Four uprights hold the load deck of an indoor delivery robot above its chassis, leaving a space for electronics between. 3200 are needed a year.

Measured from the foot of one upright:
- It stands on the flat top of a steel tube 40 mm wide, with one face flush with the tube's end. The tube's long edges are rounded by 4 mm, which leaves 32 mm flat.
- A steel plate 38 mm square and 8 mm thick is welded on top, its underside 134 mm up. The deck frame bolts to that plate.
- A sheet tray surrounds it just above the foot, with an opening 41 mm square.
- Load: 1700 N down, and 370 N sideways at 142 mm up if the robot runs into an obstacle.

Sideways load decides here, not weight. With no help from the frame above, the foot sees 370 x 142 = 53 N m. A 30 x 30 x 2.5 square tube in S235 takes that at about 24 MPa, and the 1700 N adds less than 7 MPa.

The size also suits the neighbours. It leaves room for weld fillets, small ones on two sides of the lower tube and 4 mm all round on the top plate, and 5.5 mm to the tray's opening. At the lower tube's end, where the faces are flush, there is no ledge for a fillet, and a flat seam closes the joint.

The tube is sawn square to 134 mm, so any error of the saw goes straight into the deck's height. A 5 mm hole halfway up one wall vents it during welding, well away from the highly stressed foot.

The model, in FreeCAD:

```python
"""Post. The origin is on its axis at mid-height, 67 mm above the foot."""

import FreeCAD as App
import Part
from FreeCAD import Vector

SHELL_Z0 = 202
DECK_Z = 390
DECK_T = 6
MAT_T = 2
PLATE_T = 8
TUBE_WALL = 2.5
POST = 30
PLATE_TOP = DECK_Z - MAT_T
BAR_TOP = PLATE_TOP - DECK_T
RAIL_TOP = BAR_TOP - PLATE_T
POST_L = RAIL_TOP - POST - PLATE_T - SHELL_Z0


def rounded_bar(side, length, radius):
    """Square bar along z, centred on the origin, with rounded long edges."""
    bar = Part.makeBox(side, side, length, Vector(-side / 2, -side / 2, -length / 2))
    long_edges = [e for e in bar.Edges if abs(e.CenterOfMass.z) < 1e-6]
    return bar.makeFillet(radius, long_edges)


def square_tube(side, length):
    outer = rounded_bar(side, length, 4)
    inner = rounded_bar(side - 2 * TUBE_WALL, length, 4 - TUBE_WALL)
    return outer.cut(inner)


post = square_tube(POST, POST_L)
vent = Part.makeCylinder(5 / 2, POST, Vector(0, 0, 0), Vector(0, -1, 0))  # vent for welding
post = post.cut(vent)

result = post
Part.show(result)
```
